Please design the pinion for the traction motor of a 5 t tow tractor. It sits on the motor's shaft end and drives a wheel of 108 teeth, module 1.5, 20°, at 99 mm between centres.

From the shaft's shoulder, 25 in diameter, the wheel's teeth cover 0 to 24 mm. The shaft is 18.98 in diameter and ends at 25.5. It holds a key 6 wide and 20 long that stands 2.5 proud. An M8 screw in the shaft's end, with a washer 24 across, has to clamp the pinion against the shoulder.

Torque is 13 N m in steady running and 36 N m at peak, in both directions, at up to 2,600 rpm in an oil bath. One per tractor, 300 tractors a year.

The centre distance leaves 24 teeth for the pinion, with a pitch diameter of 36 mm. At 36 N m the teeth carry 2,000 N. Over the 24 mm of shared width that gives about 2,000 / (24 × 1.5 × 0.34) = 163 N/mm² at the root, well within case-hardened 16MnCr5.

The length is 26 mm. The shaft ends at 25.5, so the washer bears on the pinion and not on the shaft, and the screw really clamps.

The bore is 19 mm with a keyway 2.8 deep. About 3.6 mm of steel remains between keyway and tooth root. The key's flank sees 3,790 / (14 × 2.5) = 108 N/mm² at peak.

It is turned, broached, hobbed and hardened, and the bore is ground last to take out the distortion. A 0.5 mm chamfer leads it onto the shaft.

The part in CadQuery (millimetres):

```python
"""Motor pinion. The washer bears on its end at z = 0; the chamfered end at z = 26 meets the shaft's shoulder."""

import math
import cadquery as cq

FIRST_M = 1.5
FIRST_Z = (24, 108)
FIRST_W = 24
BACKLASH = 0.06
MOTOR_PINION_W = FIRST_W + 2
MOTOR_SHAFT = 19
MOTOR_KEY = (6, 6, 20, 3.5)
KEY_IN_HUB = {4: 1.8, 6: 2.8, 8: 3.3, 10: 3.3}


def cos(angle):
    return math.cos(math.radians(angle))


def hub_keyway(d, key, z0, z1):
    return (
        cq.Workplane("XY", origin=(0, 0, z0))
        .box(d / 2 + KEY_IN_HUB[key[0]], key[0], z1 - z0, centered=(False, True, False))
    )


def teeth(module, count, backlash=BACKLASH):
    """The outline of a 20 degree involute gear, with a tooth on +x."""
    pitch = module * count / 2
    base, tip, root = pitch * cos(20), pitch + module, pitch - 1.275 * module

    def involute(r):
        a = math.acos(min(base / r, 1))
        return math.tan(a) - a

    def half(r):
        return (math.pi * module / 2 - backlash) / (2 * pitch) + involute(pitch) - involute(r)

    def point(r, angle):
        return (r * math.cos(angle), r * math.sin(angle))

    foot, step = max(base, pitch - 0.85 * module), 2 * math.pi / count
    middle = (foot + tip) / 2
    gear = cq.Workplane("XY").moveTo(*point(foot, -half(foot)))
    for at in (k * step for k in range(count)):
        gear = (
            gear
            .threePointArc(point(middle, at - half(middle)), point(tip, at - half(tip)))
            .threePointArc(point(tip, at), point(tip, at + half(tip)))
            .threePointArc(point(middle, at + half(middle)), point(foot, at + half(foot)))
            .threePointArc(point(root, at + step / 2), point(foot, at + step - half(foot)))
        )
    return gear.close()


pinion = (
    teeth(FIRST_M, FIRST_Z[0])
    .extrude(MOTOR_PINION_W)
    .faces(">Z")
    .workplane(origin=(0, 0, MOTOR_PINION_W))
    .cskHole(MOTOR_SHAFT, MOTOR_SHAFT + 1, 90)
    .cut(hub_keyway(MOTOR_SHAFT, MOTOR_KEY, 0, MOTOR_PINION_W))
)

result = pinion
```
